- One of two upright plates by which a ditching bucket hangs on an excavator's pins; 3,000 a year.
- Datum: nose of the bucket's base edge, at its underside; y back, z up.
- Arm pin at (294, 428), link pin at (410, 350). Each runs in a boss with a 40 mm spigot through the ear and a 43 mm shoulder on its outer face, welded round.
- Below is a hollow beam. Its roof's upper face falls 33° rearward from (263, 341). Its 6 mm covers have the outer line (262, 347), (322, 359), (366, 322), (398, 259).
- Worst load on one ear: 29 kN at the arm pin, 24 kN at the link pin; no yield at 1.5 times.
- The beam is thin sheet under torque and must not fold where the ear meets it.

Two pins and a thin-walled beam decide this plate. It is 12 mm S355, laser cut with its holes, and the same blank serves both sides.

The holes are 40.4 mm, which gives the spigots 0.4 mm of play. The lobes have radii of 32 mm at the arm pin and 30 mm at the link pin. Beside the holes that leaves 2 × 11.8 × 12 = 283 mm² and 2 × 9.8 × 12 = 235 mm². Both see about 102 MPa, or 154 MPa at proof, without counting the boss.

The ear doesn't stop on the covers, where it would bend 6 mm sheet. It runs down between them to the roof and fills the beam's section as a bulkhead, which keeps the beam from folding. Its tail ends 4 mm behind the covers, within their rear weld and not on bare sheet.

Wide curves of 110 and 120 mm radius join the lobes to each other and to the toe, so the edge has no sharp notch there.

The part in CadQuery (millimetres):

```python
"""Ear. A bulkhead of the beam, which keeps it from folding.

Drawn lying flat, from the brief's datum: x here is the brief's y (back), y here is its z (up), and the thickness runs along z.
"""

from math import acos, atan2, cos, degrees, radians, sin, tan
import cadquery as cq

LEAN = 29  # of the bucket's sides, degrees from upright
KNEE_Z = 278  # where the outer face of the bucket's side turns from leaning to upright, before the bend is rounded
SHEET_T = 6  # thickness of the beam's roof
CUTTER_T = 10
CUTTER_BEND_R = 30
NOTCH_Y = 333  # where the roof's underside is level with the top of the bend in the bucket's side
ROOF_Y, ROOF_SLOPE = 260, 33
COVER_T = 6  # thickness
COVER_SLOPES = (12, -40, -63)  # front, middle and rear leg
COVER_LEGS = (61, 58)  # front and middle leg, outside
EAR_T = 12
ARM_PIN, PIN_CENTRES, PIN_SLOPE = (294, 428), 140, 34
ARM_LOBE_R, LINK_LOBE_R, SADDLE_R, THROAT_R = 32, 30, 110, 120
EAR_TAIL = 4  # the ears run down between the covers to the roof, and end this far behind them, in their rear weld
BOSS_PLAY = 0.4
SPIGOT_D = 40  # the boss's shoulder stops it flush with the ear's inner face; it lies under the weld
KNEE_HALF = (CUTTER_BEND_R + CUTTER_T) * tan(radians(LEAN / 2))
NOTCH_Z = KNEE_Z + KNEE_HALF


def toward(angle, length=1):
    return cq.Vector(cos(radians(angle)), sin(radians(angle))) * length


def under_roof(y):
    """Height of the roof's underside."""
    return NOTCH_Z - (y - NOTCH_Y) * tan(radians(ROOF_SLOPE))


ROOF_FRONT, ROOF_NORMAL = cq.Vector(ROOF_Y, under_roof(ROOF_Y)), toward(90 - ROOF_SLOPE)
LINK_PIN = cq.Vector(ARM_PIN) + toward(-PIN_SLOPE, PIN_CENTRES)
PINS = [cq.Vector(ARM_PIN), LINK_PIN]
ROOF_CORNER = ROOF_FRONT + ROOF_NORMAL * SHEET_T
COVER = [ROOF_CORNER + toward(COVER_SLOPES[0] + 90, COVER_T)]
for slope, leg in zip(COVER_SLOPES, COVER_LEGS):
    COVER.append(COVER[-1] + toward(slope, leg))
COVER_REAR_LEG = (ROOF_CORNER - COVER[-1] + toward(COVER_SLOPES[2] + 90, COVER_T)).dot(ROOF_NORMAL) / toward(COVER_SLOPES[2]).dot(ROOF_NORMAL)
COVER.append(COVER[-1] + toward(COVER_SLOPES[2], COVER_REAR_LEG))


def apex(a, to_a, b, to_b):
    """The point at these distances from a and b, left of the line from a to b."""
    line = b - a
    span = line.Length
    turn = degrees(acos((span**2 + to_a**2 - to_b**2) / (2 * span * to_a)))
    return a + toward(degrees(atan2(line.y, line.x)) + turn, to_a)


def arc_middle(centre, radius, start, end):
    """The point halfway along the short arc from start to end."""
    return centre + ((start + end) * 0.5 - centre).normalized() * radius


arm, link = PINS
toe, tail = COVER[0], ROOF_CORNER + toward(-ROOF_SLOPE, (COVER[-1].x + EAR_TAIL - ROOF_CORNER.x) / cos(radians(ROOF_SLOPE)))
saddle = apex(arm, ARM_LOBE_R + SADDLE_R, link, LINK_LOBE_R + SADDLE_R)
throat = apex(toe, THROAT_R, arm, ARM_LOBE_R + THROAT_R)
arm_front, arm_rear = (arm + (centre - arm).normalized() * ARM_LOBE_R for centre in (throat, saddle))
link_front = link + (saddle - link).normalized() * LINK_LOBE_R
link_rear = apex(link, LINK_LOBE_R, tail, ((tail - link).Length ** 2 - LINK_LOBE_R**2) ** 0.5)

result = (
    cq.Workplane("XY")
    .moveTo(toe.x, toe.y)
    .lineTo(ROOF_CORNER.x, ROOF_CORNER.y)
    .lineTo(tail.x, tail.y)
    .lineTo(link_rear.x, link_rear.y)
    .threePointArc(link + toward(45, LINK_LOBE_R), link_front)
    .threePointArc(arc_middle(saddle, SADDLE_R, link_front, arm_rear), arm_rear)
    .threePointArc(arm + toward(90, ARM_LOBE_R), arm_front)
    .threePointArc(arc_middle(throat, THROAT_R, arm_front, toe), toe)
    .close()
    .pushPoints(PINS)
    .circle((SPIGOT_D + BOSS_PLAY) / 2)
    .extrude(EAR_T)
)
```
